- Armour over the battery, main board and shoulder links on the back of a powered suit.
- Datum: on the back frame's rear face, midway between its lower screw holes; x left, y back, z up.
- Frame: tapped M5 at (±160, z 0) and (±84, z 262).
- Battery lid 280 by 125 mm, centred at z 36, y 112, removed by hand from behind. Its thumb screws and the pack's main switch stand out to y 122. The pack's plug is at x −108, z 95.
- Chiller 140 wide by 108 high, centred at x 42, z 171. It must stand out to y 206 for air.
- Stop button 30 mm across at x −56, z 188, top at y 138. A helper must reach it, but a wall must not press it.
- Shoulder drives 96 mm across at x ±180, z 158, moving with the arms.
- Shoulder caps end just short of y 0, from x ±66 to ±186, with their crest at x ±126, z 323. The shell's rim must carry their top line on.
- Spine and leg cables leave below.
- The main board behind the upper part needs air.
- 3 a year.

I make one deep shell, printed in PA12 with an 8 mm wall: a mould for this many openings would never pay at three a year. It is 378 mm wide and its back face lies at y 126, behind the battery's thumb screws.

The opening for the battery is 296 by 132 mm, and on the right it steps 40 mm higher so that a hand can reach the plug. The chiller passes through with 2 mm round it. A collar round the stop button stands 15 mm out of the shell, 3 mm higher than the button, so a flat wall meets the chiller or the collar before the button, and a thumb still gets in.

Large cut-outs at both sides leave the shoulder drives free to move, and the lower edge is open in the middle for spine and cables. Six slots vent the board. The four screws sit at the bottom of 11.5 mm wells, so the shell comes off from behind.

CAD program (FreeCAD, mm):

```python
"""Back shell. Covers battery, main board and shoulder links; the chiller stands out through it.

Drawn in the suit's coordinates, in which the datum on the back frame is (0, 114, 1222). The result has its origin 66 behind
and 118 above that datum, and is turned 35 degrees about x, so that its back tips up.
"""

import math

import FreeCAD as App
import Part
from FreeCAD import Vector

X, Y, Z = Vector(1, 0, 0), Vector(0, 1, 0), Vector(0, 0, 1)
CHEST_HALF = 189
BACK_WALL = 8
BACK_Y, BACK_Z0, BACK_Z1, BACK_CORNER = 240, 1180, 1502, 45
RIM = [(0, 1499, 200), (78, 1518, 120), (126, 1546, 14), (187, 1538, 5)]  # the back shell's rim sweeps up into the shoulder caps
PLATE = 8
CLEAR = {2.5: 2.9, 3: 3.4, 4: 4.5, 5: 5.5, 6: 6.6, 8: 9, 10: 11, 12: 13}
FRAME_Y = 106  # front face of the back frame
BATTERY_Z = 1258
CHILLER = (140, 108, 132)
CHILLER_X, CHILLER_Z, STOP_X, STOP_Z = 42, 1393, -56, 1410
HATCH_HALF = 148
HATCH_HIGH = 66


def both(points):
    """A half outline, and its mirror image about u = 0."""
    return [*points, *[(-p[0], *p[1:]) for p in reversed(points) if p[0]]]


def outline(points, u, v):
    """A face through corners (u, v) or (u, v, corner radius), given the directions of u and v."""
    corners = [u * p[0] + v * p[1] for p in points]
    starts, ends, arcs = [], [], []
    for i, (p, corner) in enumerate(zip(points, corners)):
        if len(p) == 2:
            starts.append(corner)
            ends.append(corner)
            arcs.append(None)
            continue
        radius = p[2]
        back = (corners[i - 1] - corner).normalize()
        ahead = (corners[(i + 1) % len(corners)] - corner).normalize()
        half = back.getAngle(ahead) / 2
        start = corner + back * (radius / math.tan(half))
        end = corner + ahead * (radius / math.tan(half))
        middle = corner + (back + ahead).normalize() * (radius / math.sin(half) - radius)
        starts.append(start)
        ends.append(end)
        arcs.append(Part.Arc(start, middle, end).toShape())
    edges = []
    for i, arc in enumerate(arcs):
        edges.append(Part.LineSegment(ends[i - 1], starts[i]).toShape())
        if arc:
            edges.append(arc)
    return Part.Face(Part.Wire(edges))


def prism(points, axis, low=-400, high=400):
    """An outline drawn out along "x" (it lies in y, z), "y" (in x, z) or "z" (in x, y)."""
    u, v, along = {"x": (Y, Z, X), "y": (X, Z, Y), "z": (X, Y, Z)}[axis]
    face = outline(points, u, v)
    face.translate(along * low)
    return face.extrude(along * (high - low))


def peg(place, d, low, high):
    """A cylinder along y, from low to high behind a place."""
    return Part.makeCylinder(d / 2, high - low, place + Y * low, Y)


def slot(x, z, length, width, low, high):
    """A slot along x, drawn out along y."""
    r, half = width / 2, (length - width) / 2
    a, b = Vector(x - half, low, z - r), Vector(x + half, low, z - r)
    c, d = Vector(x + half, low, z + r), Vector(x - half, low, z + r)
    wire = Part.Wire([
        Part.LineSegment(a, b).toShape(),
        Part.Arc(b, Vector(x + half + r, low, z), c).toShape(),
        Part.LineSegment(c, d).toShape(),
        Part.Arc(d, Vector(x - half - r, low, z), a).toShape(),
    ])
    return Part.Face(wire).extrude(Y * (high - low))


BACK_ORIGIN = App.Placement(Vector(0, 180, 1340), App.Rotation(X, -35))
BACK_SCREWS = [Vector(side * x, FRAME_Y + PLATE + 8, z) for side in (1, -1) for x, z in ((160, 1222), (84, 1484))]


def back_body(wall):
    body = prism(both([(CHEST_HALF - wall, 40 - wall), (CHEST_HALF - wall, BACK_Y - wall, BACK_CORNER + 15 - wall)]), "z", BACK_Z0 + wall, BACK_Z1 - wall)
    for z, radius in ((BACK_Z1 - wall, BACK_CORNER - wall), (BACK_Z0 + wall, 12 - wall)):
        edges = [e for e in body.Edges if abs(e.CenterOfMass.z - z) < 0.001 and e.CenterOfMass.y > 41 - wall]
        body = body.makeFillet(radius, edges)
    return body


def rim_outline():
    return both([*RIM, (RIM[-1][0], 1520, 4), (128, 1516, 10), (102, BACK_Z1 - 6)])


def chiller_outline(grow=0):
    wide, high, _ = CHILLER
    return both([(wide / 2 + grow, -high / 2 - grow, 6 + grow), (wide / 2 + grow, high / 2 + grow, 6 + grow)])


rear = FRAME_Y + PLATE
low, high = BATTERY_Z - HATCH_HIGH, BATTERY_Z + HATCH_HIGH

shell = back_body(0).cut(back_body(BACK_WALL))
shell = shell.cut(Part.makeBox(800, rear, 350, Vector(-400, 0, 1170)))
for span in ((106, 200), (-200, -106)):  # armholes
    shell = shell.cut(prism([(100, 1262), (206, 1280, 25), (202, 1510), (100, 1510)], "x", *span))
shell = shell.cut(prism(both([(118, 100), (118, 176, 20)]), "z", 1170, 1200))  # spine and leg looms

rim = prism(rim_outline(), "y").common(prism([(rear, 1490), (rear + 36, 1490), (rear + 10, 1552, 8), (rear, 1552)], "x"))
shell = shell.fuse(rim).removeSplitter()

well_limit = back_body(2)
for place in BACK_SCREWS:  # wells, for a driver from behind
    shell = shell.fuse(peg(place, 18, -8, 130).common(well_limit))
shell = shell.removeSplitter()
for place in BACK_SCREWS:
    shell = shell.cut(peg(place, CLEAR[6], -8, 0)).cut(peg(place, 11.5, 0, 130))

shell = shell.cut(prism([(HATCH_HALF, low, 10), (HATCH_HALF, high, 10), (-88, high, 6), (-88, high + 40, 10), (-HATCH_HALF, high + 40, 10),
                         (-HATCH_HALF, low, 10)], "y", 196, 260))  # the battery and its plug are reached from outside

stop = Vector(STOP_X, BACK_Y, STOP_Z)
shell = shell.fuse(peg(stop, 48, -1, 15)).removeSplitter()  # guards the stop button against walls
shell = shell.cut(peg(stop, 40, -20, 20))
shell = shell.cut(prism(chiller_outline(2), "y", -20, 5).translated(Vector(CHILLER_X, BACK_Y, CHILLER_Z)))

for x in (-36, 36):  # vents over the main board's bay
    for z in (1460, 1471, 1482):
        shell = shell.cut(slot(x, z, 66, 7, BACK_Y - 45, BACK_Y))

result = shell.removeSplitter().transformed(BACK_ORIGIN.inverse().toMatrix())
Part.show(result)
```
